- Job: tie together the outer ends of a hub gear's three planet pins, and carry the wheel's outboard bearing. It stands still.
- Datum: the ends of three carrier posts; distances run outward.
- Posts: on 37 mm radius, midway between the pins, each with a 7.95 mm pilot 2 mm high and an M4 thread.
- Pins: 6 mm, hardened, on 36 mm radius, ending at 10.5.
- True position on the carrier, gauged from two of the pins' holes: pilots within 0.03 mm, pins within 0.02.
- Pinions, 20 mm across, turn on the pins. Their 14 mm thrust washers need a flat seat at 6.5.
- A ring gear of 88.4 mm bore surrounds everything up to 6 and meshes with the pinions.
- Bearing: bore 20 mm, from 7 to 16, with a 0.5 mm shim behind it.
- Round the bearing, the wheel's collar turns: it is up to 44 mm across and reaches in to 7. Outside the collar, keep within 12.
- Loads: 3.5 kN across the bearing's middle; up to 1,050 N on each pin, shared with the carrier.
- Greased; 6,000 a year, any one fitting any carrier.

Plate, hoods and bearing stub make a shape that would waste most of a billet. At 6,000 a year I die-cast it in A380 and machine only the fits.

The plate is 5.5 mm thick and 86.4 mm across, 1 mm clear of the ring gear all round. Over each pinion it rises into a hood of 10.7 mm inner radius. The hood is open at the plate's rim, where the teeth reach the ring. Its roof, 4.5 mm thick, holds the washer's seat and the pin.

The 20 mm stub has its shoulder at 6.5, behind the shim. The load acts 5 mm from there: 3,500 × 5 over 731 mm³ is 24 MPa, although the stub is cored to about 10 mm to keep its wall even.

The post bores are 8.00 mm, so the pilots locate with 0.05 mm of play and carry the shear; the M4 screws only clamp. The pins slide in 6.03 mm holes. That freedom lets six fits go together without matching pairs, provided that post bores and pin holes are true to position within 0.02 mm, gauged from two of the pin holes. The pilots' 0.03 and the bores' 0.02 then just use up the 0.05 mm of play. Pins and pin holes, at 0.02 each, can at worst ask 0.01 more than their 0.03: that is 0.005 mm to one side, and a pin standing 20 mm out of the carrier gives that much under 25 N.

The part in FreeCAD (millimetres):

```python
"""Retainer. z = 0 is the plane of the posts' ends, and outward is -z.

OUTBOARD_Z, MOTOR_JOINT and RETAINER_Z count inward from the front ridge of the wheel's hub, and POST_TOP from MOTOR_JOINT.
"""

import math
import FreeCAD as App
import Part
from FreeCAD import Vector

STOCK = 0.4  # on cast faces that are machined
OUTBOARD_Z = 11.5
OUTBOARD = (20, 37, 9)  # 6904: it bears 3.7 kN at rest, and a kerb taken at a slant asks 3.5
SLIP = 0.01
HUB_SHIM = 0.5  # picked at assembly to leave the wheel 0.05 to 0.1 of end play
MODULE = 1
SUN_TEETH = 12
WHEEL_TEETH = 60
PLANET_R = MODULE * (SUN_TEETH + WHEEL_TEETH) / 2
PIN_SLIP_D = 6.03  # in the retainer
MOTOR_JOINT = 45
POST_TOP = -17.5
POST_SCREW_R = 37
POST_PILOT_D = 8
POST_PILOT = 2
RETAINER_R, RETAINER_THICK, STUB_SHOULDER_D = 43.2, 5.5, 24.5
HOOD_R, HOOD_DEPTH, HOOD_ROOF, HOOD_PAD_D = 10.7, 6.5, 4.5, 16  # one over each pinion
RETAINER_Z = MOTOR_JOINT + POST_TOP
STUB_SHOULDER = OUTBOARD_Z + OUTBOARD[2] + HUB_SHIM - RETAINER_Z
STUB_END = STUB_SHOULDER - OUTBOARD[2]
CLEARANCE = {2: 2.2, 3: 3.4, 4: 4.5, 5: 5.5}


def polar(r, angle):
    return (r * math.cos(math.radians(angle)), r * math.sin(math.radians(angle)))


def circle_of(r, count, start=0):
    return [polar(r, start + 360 * k / count) for k in range(count)]


PLANETS = circle_of(PLANET_R, 3)
POST_SCREWS = circle_of(POST_SCREW_R, 3, 60)
CENTRE = [(0, 0)]


def outline(points):
    """A face in the XZ plane through points (u, v), or (u, v, radius) for a rounded corner."""
    corners = [Vector(p[0], 0, p[1]) for p in points]
    count = len(points)
    starts, ends, arcs = list(corners), list(corners), [None] * count
    for i, p in enumerate(points):
        if len(p) == 3:
            before = (corners[i - 1] - corners[i]).normalize()
            after = (corners[(i + 1) % count] - corners[i]).normalize()
            half = before.getAngle(after) / 2
            inward = (before + after).normalize()
            starts[i] = corners[i] + before * (p[2] / math.tan(half))
            ends[i] = corners[i] + after * (p[2] / math.tan(half))
            middle = corners[i] + inward * (p[2] / math.sin(half) - p[2])
            arcs[i] = Part.Arc(starts[i], middle, ends[i]).toShape()
    edges = []
    for i in range(count):
        if arcs[i]:
            edges.append(arcs[i])
        edges.append(Part.LineSegment(ends[i], starts[(i + 1) % count]).toShape())
    return Part.Face(Part.Wire(edges))


def spin(points):
    """Revolves a half section of (r, z) points about z."""
    return Part.makeSolid(outline(points).revolve(Vector(0, 0, 0), Vector(0, 0, 1), 360))


def bosses(places, points):
    """Round features at places, from their flank of (r, z) points."""
    feature = spin([(0, points[0][1]), *(p for p in points if p[0]), (0, points[-1][1])])
    return [feature.translated(Vector(x, y, 0)) for x, y in places]


def holes(places, d, z0, z1):
    return [Part.makeCylinder(d / 2, z1 - z0, Vector(x, y, z0)) for x, y in places]


HOOD_ROOM = [(HOOD_R + 0.5, 1), (HOOD_R, -HOOD_DEPTH - 0.3, 0.8), (HOOD_PAD_D / 2 - 0.4, -HOOD_DEPTH - 0.3), (HOOD_PAD_D / 2 - 0.7, STOCK - HOOD_DEPTH)]


def cast_retainer():
    """Ties the planets' pins together under three hoods, and carries the shell's outboard bearing on its stub."""
    stub, shoulder, front, roof = OUTBOARD[0] / 2 + STOCK, STUB_SHOULDER_D / 2, -RETAINER_THICK, -HOOD_DEPTH - HOOD_ROOF
    retainer = spin([(0, STUB_END - STOCK), (stub, STUB_END - STOCK), (stub + 0.25, STUB_SHOULDER - STOCK), (shoulder - 0.3, STUB_SHOULDER - STOCK),
                     (shoulder + 1, front, 1.5), (RETAINER_R + 1, front), (RETAINER_R + 1, STOCK), (0, STOCK)])
    retainer = retainer.fuse(bosses(PLANETS, [(HOOD_R + 3.6, front + 1), (HOOD_R + 3.6, front), (HOOD_R + 2.7, front, 0.8), (HOOD_R + 2.4, roof, 1.5), (0, roof)]))
    retainer = retainer.removeSplitter()
    retainer = retainer.common(bosses(CENTRE, [(RETAINER_R, STOCK), (RETAINER_R - 0.5, STUB_END - 1)])[0])
    retainer = retainer.cut(bosses(PLANETS, HOOD_ROOM))
    return retainer.cut(bosses(CENTRE, [(5.6, 1), (4.7, STUB_END + 3, 1.5), (0, STUB_END + 3)]))


PILOT_DEPTH = POST_PILOT + 0.3

r, pilot, pin = (OUTBOARD[0] - SLIP) / 2, POST_PILOT_D / 2, PIN_SLIP_D / 2
retainer = cast_retainer()
retainer = retainer.cut(Part.makeCylinder(RETAINER_R + 1, 1))
retainer = retainer.cut(spin([(0, STUB_END - 1), (0, STUB_END), (r - 0.5, STUB_END), (r, STUB_END + 0.5), (r, STUB_SHOULDER), (r + 4, STUB_SHOULDER), (r + 4, STUB_END - 1)]))
retainer = retainer.cut(holes(PLANETS, HOOD_PAD_D, -HOOD_DEPTH, 1))
retainer = retainer.cut(bosses(PLANETS, [(pin, -HOOD_DEPTH - HOOD_ROOF - 1), (pin, -HOOD_DEPTH - 0.3), (pin + 0.8, 0.5 - HOOD_DEPTH)]))
retainer = retainer.cut(bosses(POST_SCREWS, [(pilot + 0.8, 0.5), (pilot, -0.3), (pilot, -PILOT_DEPTH)]))
retainer = retainer.cut(holes(POST_SCREWS, CLEARANCE[4], -RETAINER_THICK - 1, 0))

result = retainer.removeSplitter()
Part.show(result)
```
